The operator cranks a worm shaft with this wheel, which needs up to 2 Nm and should ask for no more than 60 N at the handle. Taking the shaft's shoulder as datum, outward positive, the seat is 11.98 mm across with a 4 x 4 mm key from 2 to 16 mm, and an M10 thread for a nut and washer begins at 21 mm. Two lock nuts, 27.7 mm over corners, fill -17.25 to -1.25 mm. A wave washer of 33 to 39.5 mm diameter must be pressed from -18 mm. A separate dial with a 40 mm bore sits round the wheel's inner end, from -19.75 to 12.75 mm. The handle's stud has an M8 thread and a 16 mm seat. In one set-up, a machine table lies only 50.5 mm from the shaft's axis. Make 1,500 a year for wet, dirty use.

At 60 N, 2 Nm needs at least 33.3 mm of crank radius; I take 40 mm, which brings it to 50 N. The rim is 100 mm across and passes the machine table by 0.5 mm. It is 17 mm thick, and its flat front is just wide enough for the stud's 16 mm seat.

The hand does not clear as the rim does: the handle's axis passes only 10.5 mm from the machine table, which would crush the fingers, and even a 33.3 mm crank would leave only 17.2 mm. In that set-up I therefore let the whole wheel overhang the machine table, which may end no further out than the rim's back, 13 mm from the shoulder. The grip begins 45.8 mm from the shoulder, so it stays 32.8 mm clear of the table's edge; an edge level with the wheel's front would leave 15.8 mm, less than the 25 mm that keeps a finger from being crushed. The base's foot ends 64.5 mm inward of the shoulder, so it still stands wholly on the table. I put this limit in the operating instructions, since nothing on the wheel enforces it.

Iron gives the wheel some flywheel weight. It is cast, turned all over so that it runs true, and chrome-plated.

The hub reaches back over the lock nuts with a 31 mm bore and ends at -18 mm, on the wave washer. Its outside, 39.95 mm, carries the dial. The web seats on the shaft's shoulder and has a 12 mm bore, 20 mm long, so the end nut clamps wheel against shaft without touching the lock nuts. The keyway runs right through, so it can be broached. A dish 10 mm deep takes the washer and most of the nut.

The part in FreeCAD (millimetres):

```python
"""Handwheel. The rim's back lies on z = 0, and the shaft's shoulder on z = -13. The hub seats on the shaft's shoulder, and reaches over the lock nuts to the wave washer"""

import FreeCAD as App
import Part
from FreeCAD import Vector

EDGE, LEAD_EDGE = 0.5, 0.3      # usual chamfer, and that beside a narrow shoulder
EASY = 0.05                     # turned seats in turned bores, taken off the shaft
BOSS_X = 101
FLANGE_T = 9
VERNIER_L = 15
VERNIER_X = BOSS_X + FLANGE_T
SCALE_X = VERNIER_X + VERNIER_L
HAND_D, HAND_X, HAND_W, HAND_ROUND, DISH_R, DISH_FLOOR, DISH_DEPTH, CRANK_R = 100, 158, 17, 1.5, 31.5, 25, 10, 40
WAVE_GAP = 2
HUB_D, HUB_X, HUB_BORE, SHOULDER_X = 40, SCALE_X + WAVE_GAP, 31, 145
SEAT_D = 12
KEY_W = 4
KEY_RISE = 1.8


def section(points):
    """A closed outline on XZ: the (radius, z) section of a turned piece."""
    corners = [Vector(r, 0, z) for r, z in points]
    return Part.Face(Part.makePolygon(corners + corners[:1]))


hub, end, shoulder, floor = (HUB_D - EASY) / 2, HUB_X - HAND_X, SHOULDER_X - HAND_X, HAND_W - DISH_DEPTH
wheel = section([(SEAT_D / 2, shoulder + LEAD_EDGE), (SEAT_D / 2 + LEAD_EDGE, shoulder),
                 (HUB_BORE / 2, shoulder), (HUB_BORE / 2, end),
                 (hub - EDGE, end), (hub, end + EDGE), (hub, 0),
                 (HAND_D / 2, 0), (HAND_D / 2, HAND_W), (DISH_R, HAND_W), (DISH_FLOOR, floor),
                 (SEAT_D / 2, floor)]).revolve(Vector(0, 0, 0), Vector(0, 0, 1), 360)
rim = [e for e in wheel.Edges if isinstance(e.Curve, Part.Circle) and abs(e.Curve.Radius - HAND_D / 2) < 1e-3]
wheel = wheel.makeFillet(HAND_ROUND, rim)
keyway = Part.makeBox(SEAT_D / 2 + KEY_RISE, KEY_W, 60, Vector(0, -KEY_W / 2, -30))
crank_hole = Part.makeCylinder(4, HAND_W + 2, Vector(CRANK_R, 0, -1))

result = wheel.cut(keyway).cut(crank_hole)
Part.show(result)
```
